Job: span from gutter to front beam of a patio canopy and carry the edges of two roof sheets. 7,500 a year.

Datum: s up the slope from the root of the gutter's ledges, n square to it from the lower ledge's top.

- Each end has two fixed ledges, 27 mm deep and 4.5 thick, with tops at n 0 and 87. Their roots are 2,988 mm apart. The rafter goes in after both. Pilots in the upper ledges: s 16 and 2,972, 12.5 mm either side of centre.
- Sheets: 980 mm wide at 1,000 mm centres, underside at n 97.5, on seals 24 mm either side of centre. The seals stand 3.5 mm high when pressed; barbed foot, neck 4.8, barb 6.
- A cover strip has two legs, 8.7 mm across, with tips at n 98. Barbs make them 10.2 across, with flat backs 2.5 mm above the tips. Three 4.2 mm screws at s 150, 1,494 and 2,838 reach down to n 85.

Load: 1.5 kN spread along it, down or up. Sag at most 1/150. Outdoors.

Stiffness, two seal grooves and a catch for the cover strip point to one hollow extrusion in 6063-T6, sawn, slotted at the ends on a mill, drilled in a jig and powder coated.

The box is 60 mm wide with 1.8 mm walls under a 3 mm deck at n 90. With the raised channel and the seal grooves, its stiffness is about 1.0 million mm⁴, so 1.5 kN gives 33 MPa and 7 mm of sag, against 20 allowed.

Slots 7 mm high and 27 mm deep, open to the ends, let the upper ledges in under the deck. The deck and raised channel carry the end there: 0.75 kN x 27 mm gives about 27 MPa. At 2,982 mm long, the rafter can be lowered askew between the ledges and swung square.

The raised channel is 11 mm wide inside, with three teeth a side; the first lies 0.5 mm above the strip's barbs. The cover screws bite in its 2 mm floor and in the deck. T-grooves with their mouths at n 94 hold the seals.

CAD program (OpenSCAD, mm):

```openscad
// Rafter.

$fn = 96;

EDGE_R = 1;
PILOT = 3.3;
CLEAR = 5.2;  // a fitter would drill the pilots through the clearance holes; here a jig does
SCREW_END = 150;
SNAP_PLAY = 0.5;
RAFTER = 2988;
RAFTER_W = 60;
RAFTER_H = 90;
RAFTER_WALL = 1.8;
DECK = 3;
SLOT = [27, 7];
RAFTER_PLAY = 3;
LEDGE_PLAY = 0.5;
// toothed channel
SPINE_W = 15;
SPINE_WALL = 2;
SPINE_FLOOR = 98;
SPINE_TOP = 113;
TOOTH = 0.9;
TOOTH_PITCH = 3;
TOOTH_LAND = 0.4;
BARB_H = 2.5;
RAFTER_SCREW_S = 16;
RAFTER_SCREW_Y = 12.5;
SEAL_Y = 24;
GROOVE = [12, 4];
GROOVE_ROOM = [8.4, 2.2];
GROOVE_MOUTH = 4.4;
LEDGE_TOP = RAFTER_H - DECK;

SPINE_IN = SPINE_W / 2 - SPINE_WALL;
LENGTH = RAFTER - 2 * RAFTER_PLAY;
eps = 0.01;

module box_section() {
    difference() {
        hull() {
            for (side = [-1, 1])
                translate([side * (RAFTER_W / 2 - EDGE_R), LEDGE_PLAY + EDGE_R])
                    circle(r = EDGE_R);
            translate([-RAFTER_W / 2, LEDGE_PLAY + EDGE_R])
                square([RAFTER_W, RAFTER_H - LEDGE_PLAY - EDGE_R]);
        }
        translate([-RAFTER_W / 2 + RAFTER_WALL, LEDGE_PLAY + RAFTER_WALL])
            square([RAFTER_W - 2 * RAFTER_WALL, LEDGE_TOP - LEDGE_PLAY - RAFTER_WALL]);
    }
}

// spine, with its teeth from the top down
module spine() {
    half = [
        [SPINE_IN, SPINE_FLOOR - SPINE_WALL],
        [SPINE_IN, RAFTER_H],
        [SPINE_W / 2, RAFTER_H],
        [SPINE_W / 2, SPINE_TOP],
        [SPINE_IN, SPINE_TOP],
        for (i = [2, 1, 0])
            let (z = SPINE_FLOOR + BARB_H + SNAP_PLAY + i * TOOTH_PITCH)
            each [
                [SPINE_IN, z + TOOTH_PITCH - TOOTH_LAND],
                [SPINE_IN - TOOTH, z + TOOTH_LAND],
                [SPINE_IN - TOOTH, z],
                [SPINE_IN, z]
            ],
        [SPINE_IN, SPINE_FLOOR]
    ];
    polygon(concat(
        half,
        [for (i = [len(half) - 1 : -1 : 0]) [-half[i][0], half[i][1]]]
    ));
}

// T-slots for the seals, each between two lips
module seal_lips() {
    lip = [
        [GROOVE_ROOM[0] / 2, RAFTER_H],
        [GROOVE[0] / 2, RAFTER_H],
        [GROOVE[0] / 2, RAFTER_H + GROOVE[1]],
        [GROOVE_MOUTH / 2, RAFTER_H + GROOVE[1]],
        [GROOVE_MOUTH / 2, RAFTER_H + GROOVE_ROOM[1]],
        [GROOVE_ROOM[0] / 2, RAFTER_H + GROOVE_ROOM[1]]
    ];
    for (seal_y = [-SEAL_Y, SEAL_Y], side = [-1, 1])
        polygon([for (p = lip) [seal_y + side * p[0], p[1]]]);
}

// slots for the upper ledges
module slots() {
    for (x = [RAFTER_PLAY, RAFTER - RAFTER_PLAY])
        translate([x, 0, LEDGE_TOP - SLOT[1] / 2])
            cube([2 * SLOT[0], RAFTER_W + 2 * eps, SLOT[1]], center = true);
}

// screw holes at the ends, and pilots for the cover's screws
module rafter_screws() {
    for (x = [RAFTER_SCREW_S, RAFTER - RAFTER_SCREW_S], y = [-RAFTER_SCREW_Y, RAFTER_SCREW_Y])
        translate([x, y, LEDGE_TOP - eps])
            cylinder(d = CLEAR, h = DECK + 2 * eps);
}

module cover_screws() {
    for (x = [SCREW_END, RAFTER / 2, RAFTER - SCREW_END])
        translate([x, 0, LEDGE_TOP - eps])
            cylinder(d = PILOT, h = SPINE_FLOOR - LEDGE_TOP + 2 * eps);
}

difference() {
    translate([RAFTER_PLAY, 0, 0])
        rotate([90, 0, 90])
            linear_extrude(height = LENGTH)
                union() {
                    box_section();
                    spine();
                    seal_lips();
                }
    slots();
    rafter_screws();
    cover_screws();
}
```
